Four cameras of a drone's gimbal, about 1.2 kg with their cases, tilt as one, and their lines of sight may part by at most 0.5 mrad from level to straight down. With the pitch axis as datum, motor flanges face inward 94 mm to either side, each with a 12.9 mm spigot and four M3 threads on a 22 mm circle. Two upper cameras stand 16 mm above the axis, 47 mm right and 46 mm left, on screws 20 mm ahead and 24 mm behind, and must slide a little for balance. Two lower cases, 66 × 76 × 88 mm, hang 52 mm to either side and 51 mm below, with corner screws at 59 × 69 mm; their 1.5 mm front flanges reach above the axis, each with three holes for M3, 24 mm apart and 2 mm above it. The camera in each lower case bolts to the cradle with two M3 screws 36 mm apart, one above the other, and its lead leaves between them. Behind the cradle, screw heads up to 14 mm off the middle stand 106 mm from the axis and must be cleared. The cameras tilt 30° upward and 90° downward, and 8 mm rubber stops 29 mm behind the axis limit this; 200 a year.

Everything bolts to flat faces at right angles, so one 1.5 mm sheet with four bends does it. 5052 takes these tight bends. A deck carries the upper cameras, cheeks at the sides meet the motors, and a back flap holds the lower cases.

An open bracket would let the lower cases nod. So the deck also bends down in front into a short lip, to which the cases' flanges are screwed. Deck, back, case and flange then close a frame. I estimate 0.2 mrad between the lines of sight, still to be tested.

The upper cameras' holes are slots that allow 3 mm each way for balancing. Each cheek is 40 mm wide and rounded about the axis, with a tab that meets the rubber stop when the cameras tilt down. Upward, the cheek's rear edge meets the same stop at 34°. If the cheek ended level with the deck, only its rear top corner would meet the rubber and overlap it by 0.6 mm, so the motors could force it past. So the rear 5 mm of each cheek is cut free of the bend and rises flat to 21 mm above the axis, which makes the overlap 4 mm. In the flat sheet this ear takes the place of the deck's edge beside it, so the cheek's bend is 33.5 mm long, and its die must stop short of the ear. The opening in the deck saves weight, and the notch in the back lets the screw heads behind it pass. The cradle is tumbled to remove sharp edges, then anodised.

The model, in build123d:

```python
"""Cradle. The origin is on the pitch axis; x runs to the left, y to the rear and z up.
With the cases and their flanges it is a closed frame: from level to straight down the lines of sight part by an estimated 0.2 mrad."""

import math
from collections import namedtuple
from build123d import *

LOWER_Z = -51
JOINT_OUT = 7
FLANGE_PCD = 22
SPIGOT_D = 13
PITCH_X = 101
STOP_D = 8
STOP_AT = 29
STOP_TAB = (-102, -125)
CRADLE_W, CRADLE_T, CRADLE_TOP, CRADLE_Y, CHEEK_W = 2 * (PITCH_X - JOINT_OUT), 1.5, 16, (-31.5, 58), 40
EAR_W, EAR_TOP = 5, 21  # the rear of each cheek rises past the deck, to meet the stop when the cameras tilt up
CHEEK_BEND = CHEEK_W - EAR_W - CRADLE_T  # length of a cheek's bend; a slit as wide as the sheet is thick parts it from the ear
CASE_X = 52
CASE_W = 66
CASE_H = 76
CASE_R = 3.5
CASE_SCREWS = (CASE_W - 2 * CASE_R, CASE_H - 2 * CASE_R)
LIP_Z, TIE_Z, TIE_SCREWS = -6, 2, (-24, 0, 24)
MODULE_SCREWS = 36
Camera = namedtuple("Camera", "x z w h front back corner aperture step")
ZOOM, UV = Camera(-47, 64, 92, 94, -61, 39, 10, 58, 10), Camera(46, 60, 54, 62, -65, 62, 3, 42, 0)
CAMERA_FEET = (-20, 24)
TRIM_SLOT = 6
CLEAR = {3: 3.4, 4: 4.5, 5: 5.5}


def polar(radius, angle):
    return radius * math.cos(math.radians(angle)), radius * math.sin(math.radians(angle))


def circle_of(pcd, count=4, start=45):
    return [polar(pcd / 2, start + 360 * k / count) for k in range(count)]


def corners(w, h):
    return [(x * w / 2, y * h / 2) for x in (-1, 1) for y in (-1, 1)]


def round_holes(groups):
    for d, spots in groups:
        with Locations(*spots):
            Circle(d / 2, mode=Mode.SUBTRACT)


def bend_strip(leg, across, drop, t):
    """Section of a sheet that runs out to x = across and turns down; its top is y = 0 and the inner radius is t."""
    with BuildSketch() as section:
        Polygon((across - leg, 0), (across - leg, -t), (across - t, -t), (across - t, -drop), (across, -drop), (across, 0), align=None)
        fillet([v for v in section.vertices() if abs(v.X - across + t) + abs(v.Y + t) < 0.01], t)
        fillet([v for v in section.vertices() if abs(v.X - across) + abs(v.Y) < 0.01], 2 * t)
    return section.sketch


CRADLE_BACK = 2 * CASE_X + CASE_W


def cradle_deck():
    """In x and y, as far as the bends begin."""
    with BuildSketch() as deck:
        with Locations((0, sum(CRADLE_Y) / 2)):
            Rectangle(CRADLE_BACK, CRADLE_Y[1] - CRADLE_Y[0] - 4 * CRADLE_T)
        with Locations((0, (CHEEK_BEND - CHEEK_W) / 2)):
            Rectangle(CRADLE_W - 4 * CRADLE_T, CHEEK_BEND)
        with Locations((0, 12)):
            RectangleRounded(56, 56, 8, mode=Mode.SUBTRACT)
        with Locations(*[(camera.x, y) for camera in (ZOOM, UV) for y in CAMERA_FEET]):
            SlotCenterToCenter(TRIM_SLOT, CLEAR[3], rotation=90, mode=Mode.SUBTRACT)
    return deck.sketch


def cradle_cheek(side):
    """In y and z, with the tab and the ear that meet the stop. side: -1 for the right one, which is turned half round."""
    tab = [(0, 0), *[(side * y, z) for y, z in (polar(STOP_AT + STOP_D / 2, angle) for angle in STOP_TAB)]]
    with BuildSketch() as cheek:
        Circle(CHEEK_W / 2)
        split(bisect_by=Plane.XZ)
        Rectangle(CHEEK_W, CRADLE_TOP - 2 * CRADLE_T, align=(Align.CENTER, Align.MIN))
        Polygon(*tab[::-side], align=None)
        fillet([v for v in cheek.vertices() if v.Y < -1], 2)
        with Locations((side * (CHEEK_W - EAR_W) / 2, 0)):
            Rectangle(EAR_W, EAR_TOP, align=(Align.CENTER, Align.MIN))
        with Locations((side * (CHEEK_W / 2 - EAR_W - CRADLE_T / 2), CRADLE_TOP - 3 * CRADLE_T)):  # the slit runs past the bend
            Rectangle(CRADLE_T, 3 * CRADLE_T, align=(Align.CENTER, Align.MIN), mode=Mode.SUBTRACT)
        round_holes([(CLEAR[3], circle_of(FLANGE_PCD)), (SPIGOT_D, [(0, 0)])])
    return cheek.sketch


def cradle_back():
    """In x and z."""
    with BuildSketch() as back:
        with Locations((0, LOWER_Z - CASE_H / 2)):
            Rectangle(CRADLE_BACK, CRADLE_TOP - 2 * CRADLE_T - LOWER_Z + CASE_H / 2, align=(Align.CENTER, Align.MIN))
        fillet(back.vertices().group_by(Axis.Y)[0], CASE_R)
        with Locations((0, LOWER_Z - CASE_H / 2)):  # the screw heads behind the cradle pass here
            RectangleRounded(34, CASE_H + 6, 8, mode=Mode.SUBTRACT)
        for x in (-CASE_X, CASE_X):
            round_holes([(CLEAR[3], [(x + u, LOWER_Z + v) for u, v in corners(*CASE_SCREWS) + [(0, -MODULE_SCREWS / 2), (0, MODULE_SCREWS / 2)]]),
                         (10, [(x, LOWER_Z)])])
    return back.sketch


def cradle_lip():
    """In x and z, with the holes for the flanges' nuts."""
    with BuildSketch() as lip:
        with Locations((0, LIP_Z)):
            Rectangle(CRADLE_BACK, CRADLE_TOP - 2 * CRADLE_T - LIP_Z, align=(Align.CENTER, Align.MIN))
        fillet(lip.vertices().group_by(Axis.Y)[0], CASE_R)
        round_holes([(4.2, [(x + u, TIE_Z) for x in (-CASE_X, CASE_X) for u in TIE_SCREWS])])
    return lip.sketch


t, half = CRADLE_T, CRADLE_W / 2
with BuildPart() as cradle:
    extrude(Pos(0, 0, CRADLE_TOP - t) * cradle_deck(), amount=t)
    for turn, side in ((0, 1), (180, -1)):
        extrude(Rot(0, 0, turn) * (Plane.YZ.offset(half - t) * cradle_cheek(side)), amount=t)
        middle = Plane.XZ.offset(side * (CHEEK_W - CHEEK_BEND) / 2)  # of the bend, which ends before the ear
        extrude(Rot(0, 0, turn) * Pos(0, 0, CRADLE_TOP) * (middle * bend_strip(3 * t, half, 3 * t, t)), amount=CHEEK_BEND / 2, both=True)
    for turn, flap, reach in ((0, cradle_back(), CRADLE_Y[1]), (180, cradle_lip(), -CRADLE_Y[0])):
        extrude(Rot(0, 0, turn) * (Plane.XZ.offset(-reach) * flap), amount=t)
        extrude(Rot(0, 0, turn) * Pos(0, 0, CRADLE_TOP) * (Plane.YZ * bend_strip(3 * t, reach, 3 * t, t)), amount=CRADLE_BACK / 2, both=True)

result = cradle.part
```
